- Closes the outer end of a drone's arm and lets a lamp inside be seen at dusk.
- Datum: the centre of the arm tube's end face; z outward along the arm.
- The tube is 40 mm outside and 37 mm inside. A clamp of 23.5 mm radius round it ends flush at z = 0.
- The motor's base overhangs the lamp from 27 mm above the axis.
- A round lamp board, 32 mm across and 1.6 mm thick, has six white LEDs facing outward and uses up to 2 W. This part must locate it. Its lead comes from inside the tube.
- Rain, hosing to IP56, sun, and knocks when the arms are folded.
- 600 a year.

Clear, tough against knocks and needed 600 times a year: that points to injection-moulded polycarbonate. It must be a clear UV-stabilised grade, because the plain one yellows and turns brittle in the sun.

A 36.7 mm spigot, 8 mm long, is bonded into the tube's 37 mm bore. A 44 mm flange covers the tube's end, and 22 mm of radius leaves 5 mm under the motor's base.

The board goes in from behind, against a step 4 mm inside the tube, so the lens holds it square and the lead stays free at its back. The seat is open behind, so the board is glued in.

The dome is 35 mm across and 20 mm high, with a 2.5 mm wall. It stands clear of the tube, so the light also leaves sideways. Sixteen ribs run up it to a height of 22 mm. They narrow from 2.2 mm at the foot to about 1.4 mm at the tip, which lets them leave the mould. The mould parts under the flange, where the line is hidden, and the gate is at the flange's edge.

CAD program (CadQuery, mm):

```python
"""Lamp lens. A ribbed dome that closes the tube's end."""

import math
import cadquery as cq

TUBE_D = 40
OUTER_WALL = 1.5
DRAFT = 1                                        # of injection-moulded walls
LENS_D, LENS_H, LENS_SPIGOT_D, LENS_SPIGOT_L, LENS_RIBS = 44, 22, TUBE_D - 2 * OUTER_WALL - 0.3, 8, 16
LENS_WALL, LENS_RIB, LENS_CROWN, LENS_ROOM_R = 2.5, 2.2, 20, 15
LAMP_BOARD_D, LAMP_BOARD_Z, BOARD_T = 32, -5.6, 1.6


def outline(corners):
    """A face from anticlockwise corners (x, y) or (x, y, radius)."""
    points = [c[:2] for c in corners]
    sketch = cq.Sketch().polygon([*points, points[0]])
    for x, y, *radius in corners:
        if radius:
            sketch = sketch.reset().vertices(cq.selectors.NearestToPointSelector((x, y, 0))).fillet(radius[0])
    return sketch.reset()


def lens_room():
    """The hollow of the lens; the lamp board lies against its step."""
    seat, step, roof = LAMP_BOARD_D / 2 + 0.2, LAMP_BOARD_Z + BOARD_T, LENS_CROWN - LENS_WALL
    profile = outline([(0, -LENS_SPIGOT_L), (seat + 0.1, -LENS_SPIGOT_L), (seat, step), (LENS_ROOM_R, step),
                       (LENS_ROOM_R - 0.5, roof, 12 - LENS_WALL), (0, roof)])
    return cq.Workplane("XZ").placeSketch(profile).revolve(360, (0, 0, 0), (0, 1, 0))


r, spigot, dome = LENS_D / 2, LENS_SPIGOT_D / 2, LENS_ROOM_R + LENS_WALL
tip = LENS_RIB / 2 - (LENS_H + 1) * math.tan(math.radians(DRAFT))
rib = (
    cq.Workplane("XZ")
    .placeSketch(outline([(7, 1), (r - 0.6, 1), (r - 1.6, LENS_H, 12), (7.5, LENS_H)]))
    .extrude(LENS_RIB, both=True)
    .intersect(
        cq.Workplane("YZ")
        .polyline([(-LENS_RIB / 2, 0), (LENS_RIB / 2, 0), (tip, LENS_H + 1), (-tip, LENS_H + 1)])
        .close()
        .extrude(r)
    )
)
ribs = (
    cq.Workplane("XY")
    .polarArray(0, 180 / LENS_RIBS, 360, LENS_RIBS)
    .eachpoint(lambda loc: rib.val().moved(loc))
)
profile = outline([(0, -LENS_SPIGOT_L), (spigot - 0.12, -LENS_SPIGOT_L), (spigot, 0), (r, 0), (r - 0.04, 2), (dome, 2), (dome - 0.5, LENS_CROWN, 12),
                   (4.5, LENS_CROWN), (4, LENS_CROWN + 0.6), (0, LENS_CROWN + 0.6)])

result = (
    cq.Workplane("XZ")
    .placeSketch(profile)
    .revolve(360, (0, 0, 0), (0, 1, 0))
    .union(ribs)
    .cut(lens_room())
)
```
